A grill's electrical cabinet draws cooling air through a 116 mm round opening in its flat door, with a 120 mm fan behind. This part covers the opening outside: it keeps splashes out and holds a washable foam filter, 197 mm square and 12.5 mm thick, which staff change from below without tools.

From the opening's centre, the door's lower edge is 102 mm down, a lock's handle comes within 105 mm to one side, and a switch begins 154 mm up. The counter lies 230 mm down. The door is 1.5 mm stainless steel 304, and the part is welded to it. The kitchen is greasy and wiped wet. 300 are needed a year.

A shallow 200 mm square box in 1.5 mm 304 just takes the filter and stays inside the door's edge and the lock's handle. Three walls are 14 mm deep and stand on the door, so the 12.5 mm mat fits behind the front.

The lower wall is only 7.5 mm. That leaves a 6.5 mm slit through which the soft mat is squeezed in, and the lip then holds it. The mat must bend on its way, as the counter is only 130 mm below the box. Pulling it out again is the awkward part.

Air enters through twelve louvres, 76 mm long and 5 mm high, all open downward so that splashes run off. Together they give about 29 cm², much less than the fan's opening, so the airflow needs testing. A punch press forms them with standard tools as it cuts the blank, and the walls are then folded. The corners are welded, and then the three deep walls to the door.

The model, in CadQuery:

```python
"""Vent hood. The origin is on the front's outer face, 14 mm before the opening's centre; y points up and z toward the door."""

import cadquery as cq

SKIN = 1.5
VENT_SIZE = 200
VENT_D = 14
VENT_LIP = 7.5  # the filter mat is tucked in over it from below
VENT_LOUVRE, VENT_LOUVRES = (76, 14, 5), [(x, 60 - 26 * k) for x in (-46, 46) for k in range(6)]


def pan(w, d, t, left, right, front, back):
    """A floor of w x d on z = 0 with walls of those heights folded up; the corners meet for welding."""
    r = t
    knee = t + r
    body = cq.Workplane("XY").rect(w - 2 * knee, d - 2 * knee).extrude(t)
    for plane, side, half, high, reach in (
        ("XZ", -1, w / 2, left, d / 2 - knee),
        ("XZ", 1, w / 2, right, d / 2 - knee),
        ("YZ", -1, d / 2, front, w / 2 - knee),
        ("YZ", 1, d / 2, back, w / 2 - knee),
    ):
        fold = (
            cq.Workplane(plane)
            .moveTo(side * (half - 2 * knee), 0)
            .lineTo(side * (half - knee), 0)
            .tangentArcPoint((side * half, knee), relative=False)
            .lineTo(side * half, high)
            .lineTo(side * (half - t), high)
            .lineTo(side * (half - t), knee)
            .tangentArcPoint((side * (half - knee), t), relative=False)
            .lineTo(side * (half - 2 * knee), t)
            .close()
            .extrude(reach - t / 2, both=True)
        )
        wall = (
            cq.Workplane(plane)
            .moveTo(side * (half - t / 2), (knee + high) / 2)
            .rect(t, high - knee)
            .extrude(reach + r - 0.2, both=True)
        )
        body = body.union(fold).union(wall)
    return body


def louvres(body, size, t, places):
    """Hoods pressed out of a sheet whose outer face is z = 0, open toward -y."""
    length, width, height = size
    hood = (
        cq.Workplane("YZ")
        .polyline([(-width / 2, 0), (width / 2, 0), (-width / 2, -height)])
        .close()
        .extrude(length / 2, both=True)
        .intersect(
            cq.Workplane("XZ")
            .polyline([
                (-length / 2, 0),
                (length / 2, 0),
                (length / 2 - height, -height),
                (height - length / 2, -height),
            ])
            .close()
            .extrude(width / 2, both=True)
        )
    )
    hoods = cq.Workplane("XY").pushPoints(places).eachpoint(lambda loc: hood.val().moved(loc))
    return body.union(hoods).cut(hoods.translate((0, 0, t)))


p = pan(VENT_SIZE, VENT_SIZE, SKIN, left=VENT_D, right=VENT_D, front=VENT_LIP, back=VENT_D)
result = louvres(p, VENT_LOUVRE, SKIN, VENT_LOUVRES)
```
